Pilots bolt an action camera of up to 160 g on top of the quadcopter's nose. This part carries it and also ties the nose's two side walls together.

Datum: midway between the front screws, on the walls' top face; distances go backwards, in mm.

- Walls: M3 threads at 0 and 17 back, 13 either side of centre. At least 3 mm of each screw must engage.
- Camera hinge: the usual three-prong half, with a 3 mm middle prong, 3.2 mm gaps, and an M5 bolt with a nut 8 mm across flats. The bolt lies across the craft.
- Behind: the top plate starts 22.2 back, and two battery leads rise on the centreline about 25 back.

Pull-outs load the bolt with 14 N, in any direction. The picture should be free of rotor buzz, and a crash shouldn't snap the prongs. Quantity: 2,000 a year.

Rigid prongs would pass on the buzz and snap in a crash, so base and prongs are one TPU moulding.

The hinge stands 15.5 mm above the walls. A 14 N pull along the craft then loads the screw pairs with 14 × 15.5 / 17 = 13 N, which is little for two M3 screws. The outer prongs are 4.6 and 3.8 mm thick and flare into the base. The thicker one has a nut pocket 2 mm deep, so one key tightens the bolt.

The base is 3.5 mm thick, with the screw heads sunk 0.7 mm. That leaves 2.8 mm to clamp, and an M3 by 6 engages 3.2 mm. Its rear edge stops 0.5 mm short of the top plate and steps forward in the middle for the battery leads.

For the mould, the gaps widen towards the top and two side pins form the bolt hole and nut pocket. A 3 mm deep core under the prongs keeps the section from becoming a thick lump.

The part in FreeCAD (millimetres):

```python
"""Action camera mount, in the craft's coordinates: the brief's datum is at (-81, 0, 40), x runs backwards, z up, and the left side is -y."""

import FreeCAD as App
import Part
from FreeCAD import Vector
import math

PLATE_T, ARM_T = 2, 5
STANDOFF_L = 23.5
LOWER_Z = 7.5
ARM_Z = LOWER_Z + PLATE_T
DECK_Z = ARM_Z + ARM_T
FLOOR_Z = DECK_Z + PLATE_T
TOP_Z = FLOOR_Z + STANDOFF_L
DRAFT = 1
M3_CLEAR = 3.2
CAGE_SCREW_Y = 13
MOUNT_SCREWS = [(-81, CAGE_SCREW_Y), (-64, CAGE_SCREW_Y)]
MOUNT_T, MOUNT_SINK, HINGE, PRONG_R, PRONG_MID, PRONG_GAP, PRONG_LEFT, PRONG_RIGHT = 3.5, 0.7, (-80.5, 55.5), 7.7, 3, 3.2, 4.6, 3.8
MOUNT_EDGE = [(-84.3, 0), (-84.3, 9.6, 0.5), (-88.5, 16.5, 1), (-62, 16.5), (-59.3, 13), (-59.3, 9.5), (-62.5, 6), (-62.5, 0)]
MOUNT_CORE, MOUNT_CORE_H = [(-81, 7.3), (-67, 7.3)], 3  # cored out under the prongs
HINGE_D, NUT_AF, NUT_DEPTH, PRONG_TAIL, BUTTON_SEAT_D = 5.2, 8.1, 2, -63, 6.2
YZ = App.Placement(Vector(0, 0, 0), App.Rotation(Vector(1, 1, 1), 120))


def outline(points, radius, plane, inset=0):
    """A polygon with round corners; a third number in a point is that corner's own radius.

    The inset moves all sides inwards and keeps the centres of the corners.
    """
    corners = []
    if sum(p[0] * q[1] - p[1] * q[0] for p, q in zip(points, points[1:] + points[:1])) < 0:
        points = points[::-1]
    for before, here, after in zip(points[-1:] + points[:-1], points, points[1:] + points[:1]):
        p, r = Vector(*here[:2]), here[2] if len(here) > 2 else radius
        a, b = (Vector(*before[:2]) - p).normalize(), (Vector(*after[:2]) - p).normalize()
        if a.dot(b) < -0.99999:
            continue
        half = math.acos(a.dot(b)) / 2
        middle = (a + b).normalize()
        shift = inset if a.cross(b).z < 0 else -inset
        p, r = p + middle * (shift / math.sin(half)), r - shift
        corners.append((p + a * (r / math.tan(half)), p + middle * (r / math.sin(half) - r), p + b * (r / math.tan(half))) if r else (p,))
    edges = []
    for corner, following in zip(corners, corners[1:] + corners[:1]):
        if len(corner) == 3:
            edges.append(Part.Arc(*corner).toShape())
        if (following[0] - corner[-1]).Length > 1e-6:
            edges.append(Part.LineSegment(corner[-1], following[0]).toShape())
    wire = Part.Wire(edges)
    wire.Placement = plane
    return wire


def drafted(points, radius, z, height, taper):
    """An upright block on the outline, narrower towards the top."""
    inset = height * math.tan(math.radians(taper))
    return Part.makeLoft([outline(points, radius, level(z)), outline(points, radius, level(z + height), inset)], True, True)


def flipped(points):
    return [(p[0], -p[1], *p[2:]) for p in points]


def whole(half):
    """A symmetric outline from its right half."""
    return half + flipped([p for p in half if p[1]])[::-1]


def pairs(*spots):
    return [(x, side * y) for x, y in spots for side in (-1, 1)]


def polar(r, angle, centre=(0, 0)):
    return centre[0] + r * math.cos(math.radians(angle)), centre[1] + r * math.sin(math.radians(angle))


def level(z):
    return App.Placement(Vector(0, 0, z), App.Rotation())


def left(y):
    """The upright plane at y to the left of the centre line, with (x, z) for coordinates; it faces left."""
    return App.Placement(Vector(0, -y, 0), App.Rotation(Vector(1, 0, 0), 90))


PRONGS = [(-PRONG_MID / 2 - PRONG_GAP - PRONG_LEFT, -PRONG_MID / 2 - PRONG_GAP), (-PRONG_MID / 2, PRONG_MID / 2), (PRONG_MID / 2 + PRONG_GAP, PRONG_MID / 2 + PRONG_GAP + PRONG_RIGHT)]


def nut_pocket():
    hexagon = outline([polar(NUT_AF / 3 ** 0.5, 30 + 60 * k, HINGE) for k in range(6)], 0.4, left(-PRONGS[0][0] - NUT_DEPTH))
    return Part.Face(hexagon).extrude(Vector(0, -NUT_DEPTH - 1, 0))


top = TOP_Z + MOUNT_T

start, middle, end = [Vector(x, -14, z) for x, z in (polar(PRONG_R, angle, HINGE) for angle in (215, 120, 31))]
crown = Part.Arc(start, middle, end).toShape()
base = [(PRONG_TAIL, top), (PRONG_TAIL, TOP_Z + 1), (MOUNT_EDGE[0][0] + 0.2, TOP_Z + 1), (MOUNT_EDGE[0][0] + 0.1, top + 2)]
sides = Part.makePolygon([end] + [Vector(x, -14, z) for x, z in base] + [start])
mount = Part.Face(Part.Wire([crown] + sides.Edges)).extrude(Vector(0, 28, 0))

lean, crest = 0.2, HINGE[1] + PRONG_R + 1
comb = [(-15, TOP_Z, 0), (-15, top - 0.2, 0), (PRONGS[0][0] - lean, top - 0.2, 3.5), (PRONGS[0][0] + lean, crest, 0)]
for (_, y0), (y1, _) in zip(PRONGS, PRONGS[1:]):
    comb += [(y0 - lean, crest, 0), (y0 + 0.05, top + 2.5, 1.2), (y1 - 0.05, top + 2.5, 1.2), (y1 + lean, crest, 0)]
comb += [(PRONGS[2][1] - lean, crest, 0), (PRONGS[2][1] + lean, top - 0.2, 3.5), (15, top - 0.2, 0), (15, TOP_Z, 0)]
mount = mount.common(Part.Face(outline(comb, 0, YZ)).extrude(Vector(-100, 0, 0)))

mount = mount.fuse(drafted(whole(MOUNT_EDGE), 1.5, TOP_Z, MOUNT_T, DRAFT)).removeSplitter()
mount = mount.cut(drafted(whole(MOUNT_CORE), 2, TOP_Z, MOUNT_CORE_H, 2))
mount = mount.cut(Part.makeCylinder(HINGE_D / 2, 30, Vector(HINGE[0], -15, HINGE[1]), Vector(0, 1, 0)))
mount = mount.cut(nut_pocket())
for x, y in pairs(*MOUNT_SCREWS):
    seat = top - MOUNT_SINK
    mount = mount.cut(Part.makeCylinder(M3_CLEAR / 2, MOUNT_T, Vector(x, y, seat - MOUNT_T)))
    mount = mount.cut(Part.makeCone(BUTTON_SEAT_D / 2 - 0.15, BUTTON_SEAT_D / 2 - 0.05, 4, Vector(x, y, seat)))

result = mount.removeSplitter()
Part.show(result)
```
